Design the wheel of a small caster for a furniture dolly on hard indoor floors.

- The axle's centre is 32.5 mm above the floor. The wheel turns on a fixed, greased steel sleeve, 8.0 mm across and 25 mm long, clamped between two flat legs.
- The nearest fixed metal above is 34 mm from the axle's centre.
- Only the part's middle may rub the legs; the rest keeps 0.5 mm clear.
- Loads: 368 N rolling at 4 km/h for up to 50 m, 735 N on an uneven floor, 980 N in a hard set-down.
- It crosses 3 mm floor strips and must roll without a bump.
- A cost of cents, at 400,000 a year.

Greased polypropylene runs on plated steel without a bush, so one moulding can be tyre, wheel and bearing. The diameter is 65 mm.

The hub is 24 mm long, which leaves 1 mm of side play. The rim is 22 mm wide and stays about 0.7 mm from the legs even when the hub slides over and tilts within its play. The 8.3 mm bore carries 735 / (8 × 24) = 3.8 MPa on an uneven floor.

The rim is 4 to 4.7 mm thick and slightly crowned. A 2.5 mm web and three ribs on each side join it to the hub. The walls are kept thin, because thick plastic sinks as it cools. Rim, hub and ribs have 1° of draft, and the mould parts in the middle of the tread.

The plastic enters through a disc in the bore, so that it fills evenly and leaves no gate mark on the tread. One drill pass removes the disc and leaves the bore straight.

CAD program (CadQuery, mm):

```python
"""Wheel."""

from math import radians, tan
import cadquery as cq

WHEEL_D, WHEEL_W, TREAD_CROWN, TREAD_EDGE_R = 65, 22, 0.5, 1.5
RIM_BORE, RIM_LIP_R, WEB_R = 56, 0.5, 1  # a thicker rim or a fuller root would sink in the mould
WEB_T, HUB_D, HUB_L, HUB_BORE = 2.5, 14, 24, 8.3  # the bore is drilled straight and greased
RIBS, RIB_T, RIB_SINK, RIB_ROOT_R = 3, 2, 2, 0.6
DRAFT = 1

face, web = WHEEL_W / 2, WEB_T / 2
lean = tan(radians(DRAFT))
shoulder = (WHEEL_D / 2 - TREAD_CROWN, face)
lip = (RIM_BORE / 2, face)
roots = [(RIM_BORE / 2 - (face - web) * lean, web), (HUB_D / 2 + (HUB_L / 2 - web) * lean, web)]

outline = cq.Wire.makePolygon([
    shoulder, lip, *roots, (HUB_D / 2, HUB_L / 2), (HUB_BORE / 2, HUB_L / 2),
    (HUB_BORE / 2, 0), (WHEEL_D / 2, 0),
])
crown = cq.Edge.makeTangentArc((WHEEL_D / 2, 0, 0), (-lean, 1, 0), (*shoulder, 0))
section = cq.Sketch().face(cq.Wire.assembleEdges([*outline.Edges(), crown]))
for corner, radius in [(shoulder, TREAD_EDGE_R), (lip, RIM_LIP_R), (roots[0], WEB_R), (roots[1], WEB_R)]:
    section.reset().vertices(cq.NearestToPointSelector((*corner, 0))).fillet(radius)
section.reset()

ribs = (
    cq.Workplane("XY")
    .polarArray((HUB_D + RIM_BORE) / 4, 0, 360, RIBS)
    .rect((RIM_BORE - HUB_D) / 2 + RIB_T, RIB_T + 2 * (face - RIB_SINK) * lean)
    .extrude(face - RIB_SINK, taper=DRAFT)
)

wheel = (
    cq.Workplane("XZ")
    .placeSketch(section)
    .revolve(360, (0, 0, 0), (0, 1, 0))
    .union(ribs)
)
flanks = wheel.faces("%PLANE").filter(lambda f: abs(f.normalAt().z) < 0.5)
wheel = flanks.edges("not >Z").fillet(RIB_ROOT_R)

result = wheel.mirror("XY", union=True)
```
